Four small lamps on the underside of a toy quadcopter's circuit board show through its belly, two in front and two behind. One window shape has to serve all four places: 800,000 a year.

Datum: the middle of the window's outer face, z up, y outward.

- The belly slopes up at 30° along y, and the window should lie flush with it.
- Hole in the shell: an oval of 5.2 x 2.4 mm at z = 0, its long side along x, 1° wider upward.
- Above it, at z = 1.5, is a seat in a pocket of 7.0 x 1.4 mm centred on y = 0.3.
- The board's underside is at z = 6.93 in front and 7.10 behind. At the middle of the hole it reaches out only to about y = -0.3, and one end of the hole, at -x on the right and +x on the left, lies past its corner.
- The lamp shines beside the space over the hole, so its light has to be led down.
- It is fitted by hand from inside, and must not fall out or be pushed in by a finger.

Light has to be gathered just under the board and spread over the oval, so pane and light guide are one piece of diffusing polycarbonate, injection moulded.

The oval is 0.04 mm larger than its hole and tapers with it, so it wedges when pressed down. Two ears, 6.0 mm over their ends and 1.2 mm wide, stop it at the seat. They sit 0.3 mm off centre, as the pocket does, so the sloped outer face cannot go in backward. The pocket leaves 0.5 mm at each ear's end, where the gate's scar can lie.

A stem of 1.3 mm rises to z = 6.83 and picks up the lamp's light. It stands at y = -0.45, so that the board's edge reaches over more than half of it. It ends 0.1 mm under the board in front and 0.27 mm behind. A finger can therefore lift the window only that far before the board stops it.

CAD program (CadQuery, mm):

```python
"""Lamp window. Its origin is the middle of its outer face. It is pressed in from inside until its ears seat."""

from math import radians, tan
import cadquery as cq

WALL = 1
DRAFT = 1
BORE_DRAFT = 0.6
PLAY = 0.1  # between the stem's end and the front of the board
FRONT_WINDOW = (10.1, -15.8, 8.07, 197)  # x, y, z, angle of the right-hand one
WINDOW_L, WINDOW_W, WINDOW_SLOPE, WINDOW_GRIP = 5.2, 2.4, 30, 0.04
EAR_SPAN, EAR_W, EAR_OFFSET, EAR_SEAT = 6, 1.2, 0.3, 1.5  # two ears seat it, off centre so that it fits one way only
WINDOW_STEM_D, WINDOW_STEM_Y = 1.3, -0.45  # the stem takes up the lamp's light, and the board over it keeps the window in
BOARD_Z = 15


def post(d, z_from, z_to, draft=DRAFT, at=(0, 0)):
    """A round post, d across at z_from, that narrows by its draft toward z_to."""
    return cq.Workplane("XY", origin=(*at, z_from)).circle(d / 2).extrude(z_to - z_from, taper=draft)


def prism(width, length, corner, z_from, z_to, draft=DRAFT, at=(0, 0)):
    """A block with round corners, of that size at z_from, that narrows by its draft toward z_to."""
    outline = cq.Sketch().rect(width, length).vertices().fillet(corner)
    return cq.Workplane("XY", origin=(*at, z_from)).placeSketch(outline).extrude(z_to - z_from, taper=draft)


def window_oval(grow, top):
    """The oval of a lamp window or of its hole, from outside the belly up to top."""
    bottom = -2
    low, high = (grow + 2 * z * tan(radians(DRAFT)) for z in (bottom, top))
    return (
        cq.Workplane("XY", origin=(0, 0, bottom))
        .slot2D(WINDOW_L + low, WINDOW_W + low)
        .workplane(offset=top - bottom)
        .slot2D(WINDOW_L + high, WINDOW_W + high)
        .loft(ruled=True)
    )


# everything inward of the sloping outer face
inside = (
    cq.Workplane("XY")
    .box(10, 10, 5, centered=(True, True, False))
    .rotate((0, 0, 0), (1, 0, 0), WINDOW_SLOPE)
)

pane = (
    window_oval(WINDOW_GRIP, EAR_SEAT)
    .intersect(inside)
    .union(prism(EAR_SPAN, EAR_W, 0.2, EAR_SEAT, EAR_SEAT + WALL, DRAFT, (0, EAR_OFFSET)))
    .union(post(WINDOW_STEM_D, EAR_SEAT, BOARD_Z - PLAY - FRONT_WINDOW[2], BORE_DRAFT, (0, WINDOW_STEM_Y)))
)

result = pane
```
